Users of a benchtop chiller wash its air filter every two weeks. The front grille that carries the filter must open by hand, tilt forward by 20° and lift out. Origin: middle of the base's front edge, on its top face; x right, z up, mm.

- Base: 2.3 thick, with two slots of 17 × 3.2 at x ±50, centred 10.8 behind the edge.
- Catches: two pot magnets of 13 diameter, 12 N each, touch the grille from behind at x ±62, z 292.
- Filter: 180 × 281, standing inside the grille. Its mesh, 153 × 246, is centred at z 142. Magnet strips 8 wide hold it at x ±82.
- Side panels: 187 apart. Fascia: begins at z 318.7, with finger room under its lower edge.
- Corner posts: 23 behind the front edge.
- Air: about 220 m³/h inward.
- Quantity: 1,000 a year.

Magnets hold both the grille and its filter, so the sheet must be magnetic: 1.21 mm DC01 steel, punched, folded and powder-coated.

One punch makes all 133 slots, each 4.6 × 29.5 mm. Their field of 150 × 244 mm lies just inside the filter's mesh, so no slot faces the filter's frame. They open 0.0174 m², and the air enters at 220 / 3600 / 0.0174 = 3.5 m/s. The plain margins leave flat steel for the catches and the magnet strips.

Two tabs under the lower edge lean forward by 20°. With the grille upright they hook under the base; tilted by 20°, they hang straight and lift out of their slots.

A notch 86 mm wide and 13 mm deep goes through the top edge and its flange, so fingers reach behind the sheet. Opening takes 2 × 12 × 292 / 304 = 23 N. Flanges 12 mm deep at the top and sides stiffen the sheet, and the filter stands on an 8 mm one below.

The model, in FreeCAD:

```python
"""Grille."""

import math

import FreeCAD as App
import Part
from FreeCAD import Vector

PANEL_T = 1.21
BASE_T = 2.28
FOOT_H = 16
FLOOR_Z = FOOT_H + BASE_T
FRONT_X = 91.8
SLOT_W, SLOT_L, SLOT_PITCH, ROW_PITCH, SLOT_COLUMNS = 4.6, 29.5, 8.1, 35.75, 19
GRILLE_ROWS, GRILLE_VENT_Z = 7, 160
GRILLE_TOP, GRILLE_DEPTH, NOTCH_W, NOTCH_Z = 335.2, 12, 86, 322
TAB_X = 50
TAB_W = 16
TAB_L = 7
GRILLE_SILL = 8
GRILLE_TILT = 20
Z = Vector(0, 0, 1)


def at_x(x):
    return App.Placement(Vector(x, 0, 0), App.Rotation(Vector(1, 1, 1), 120))


def at_z(z):
    return App.Placement(Vector(0, 0, z), App.Rotation())


def rounded(corners):
    """A polygon whose corners are (point, radius); radius 0 is sharp."""
    bends = []
    for i, (p, radius) in enumerate(corners):
        if not radius:
            bends.append((p,))
            continue
        back = (corners[i - 1][0] - p).normalize()
        ahead = (corners[(i + 1) % len(corners)][0] - p).normalize()
        angle = back.getAngle(ahead) / 2
        reach = radius / math.tan(angle)
        middle = (back + ahead).normalize() * (radius / math.sin(angle) - radius)
        bends.append((p + back * reach, p + middle, p + ahead * reach))
    edges = []
    for last, bend in zip(bends[-1:] + bends, bends):
        edges.append(Part.LineSegment(last[-1], bend[0]).toShape())
        if len(bend) == 3:
            edges.append(Part.Arc(*bend).toShape())
    return Part.Face(Part.Wire(edges))


def fold(plane, line, length, t=PANEL_T, r=None):
    """Bent sheet, centred on the plane. The line is one face; the metal lies on its left; r is the inside radius."""
    r, points = r or t, [Vector(u, v, -length / 2) for u, v in line]
    ways = [(b - a).normalize() for a, b in zip(points, points[1:])]
    near, far = [], []
    for p, a, b in zip(points, ways[:1] + ways, ways + ways[-1:]):
        q, turn = p + Z.cross(a + b) * (t / (1 + a.dot(b))), a.cross(b).z
        radii = (0, 0) if a is b else (r + t, r) if turn > 0 else (r, r + t)
        near.append((p, radii[0]))
        far.append((q, radii[1]))
    sheet = rounded(near + far[::-1]).extrude(Vector(0, 0, length))
    return sheet.transformed(plane.toMatrix())


def vents(x, z, rows, columns=SLOT_COLUMNS):
    """Punches for a grid of upright slots, centred on (x, z)."""
    w, s = SLOT_W / 2, (SLOT_L - SLOT_W) / 2
    outline = Part.Wire([
        Part.LineSegment(Vector(w, -2, -s), Vector(w, -2, s)).toShape(),
        Part.Arc(Vector(w, -2, s), Vector(0, -2, s + w), Vector(-w, -2, s)).toShape(),
        Part.LineSegment(Vector(-w, -2, s), Vector(-w, -2, -s)).toShape(),
        Part.Arc(Vector(-w, -2, -s), Vector(0, -2, -s - w), Vector(w, -2, -s)).toShape(),
    ])
    punch = Part.Face(outline).extrude(Vector(0, 4, 0))
    return [
        punch.translated(Vector(x + (i - (columns - 1) / 2) * SLOT_PITCH, 0, z + (j - (rows - 1) / 2) * ROW_PITCH))
        for i in range(columns)
        for j in range(rows)
    ]


high, d, edge = GRILLE_TOP - FLOOR_Z, GRILLE_DEPTH, 2 * PANEL_T + 0.3
half = FRONT_X - edge
panel = fold(at_x(0), [(d, high), (0, high), (0, 0), (GRILLE_SILL, 0)], 2 * half)
sides = fold(at_z(high / 2), [(-FRONT_X, d), (-FRONT_X, 0), (FRONT_X, 0), (FRONT_X, d)], high - 2 * edge)
hook_line = [(4, 0), (d - PANEL_T, 0), (d - PANEL_T - TAB_L * math.tan(math.radians(GRILLE_TILT)), -TAB_L)]
hooks = [fold(at_x(x), hook_line, TAB_W) for x in (-TAB_X, TAB_X)]
part = panel.multiFuse([sides] + hooks).removeSplitter()

notch = Part.makeBox(NOTCH_W, d + 2, 2 * (GRILLE_TOP - NOTCH_Z), Vector(-NOTCH_W / 2, -1, NOTCH_Z - FLOOR_Z))
notch = notch.makeFillet(5, [e for e in notch.Edges if e.BoundBox.YLength > d])
part = part.cut(notch)
part = part.cut(vents(0, GRILLE_VENT_Z - FLOOR_Z, GRILLE_ROWS))

result = part.removeSplitter()
Part.show(result)
```
